This sleeve is the lower contact of a fuse carrier and the barrel for its ejector spring. Heights count from its lower end.

Outside, spring fingers grip it at 71 mm on a 32 mm diameter, and it slides in a 32.6 mm guide. It enters from below, top first, so it must open those fingers from a free circle of 28.7 mm. A ring is soldered round its lowest 9 mm.

Inside, a spring of 25 mm outside diameter pushes down from a seat at 104 mm with 66 N. Under it, an indicator's collar, 26.1 mm across, slides from 66 mm down by 60 mm and must stay guided. A fibre liner, 18.6 mm across, runs through the whole length.

Above the spring, the sleeve holds a glass-epoxy tube of 25.4 mm, which pulls with up to 150 N. Current is 100 A, and 20,000 are needed yearly.

Guide and fingers fix the outside at 32 mm. I turn the sleeve from brass tube, which saves boring out a solid bar, and silver it for the fingers.

The pocket is 26.5 mm wide and 104 mm deep. The collar has 0.2 mm of play a side and is still inside at the end of its stroke. The remaining wall is 2.75 mm, or 253 mm² of brass for 100 A.

A 2 mm web ends the pocket. Its 22 mm hole lets the liner through and leaves a seat for the spring. On the web's other side, a 25.8 mm socket takes the tube over 20 mm, with a 0.2 mm epoxy line. At 150 N the bond carries only 0.1 MPa.

The last 12 mm outside taper to 28 mm, which enters the free fingers. The wall is down to 1.1 mm at the tip. Overall length is 126 mm.

CAD program (FreeCAD, mm):

```python
"""Lower ferrule. The fingers bear on its outside; its pocket holds spring and indicator."""

import FreeCAD as App
import Part
from FreeCAD import Vector

EDGE = 0.5  # chamfer on turned edges
GLUE = 0.2  # epoxy line
TUBE_D = 25.4
SOCKET_L = 20
LOWER_D, POCKET_D, WEB_D, WEB_L = 32, 26.5, 22, 2
LEAD_IN, LEAD_IN_L = 2, 12  # the taper that opens the fingers
RING_Z = 48
RING_T = 15
STROKE = 60
COLLAR_L = 3
BUFFER_L = 18
SPRING_L = 38
LOWER_Z = RING_Z + RING_T
BUFFER_Z = RING_Z + STROKE
SPRING_Z = BUFFER_Z + BUFFER_L + COLLAR_L
POCKET_L = SPRING_Z + SPRING_L - LOWER_Z
LOWER_L = POCKET_L + WEB_L + SOCKET_L


def turned(*corners):
    """A solid about z from its (radius, height) corners."""
    points = [Vector(r, 0, z) for r, z in corners]
    half = Part.Face(Part.makePolygon(points + points[:1]))
    return half.revolve(Vector(0, 0, 0), Vector(0, 0, 1), 360)


r, socket, web_top = LOWER_D / 2, TUBE_D / 2 + GLUE, POCKET_L + WEB_L

result = turned((POCKET_D / 2, 0), (r - EDGE, 0), (r, EDGE), (r, LOWER_L - LEAD_IN_L), (r - LEAD_IN, LOWER_L),
                (socket, LOWER_L), (socket, web_top), (WEB_D / 2, web_top), (WEB_D / 2, POCKET_L), (POCKET_D / 2, POCKET_L))
Part.show(result)
```
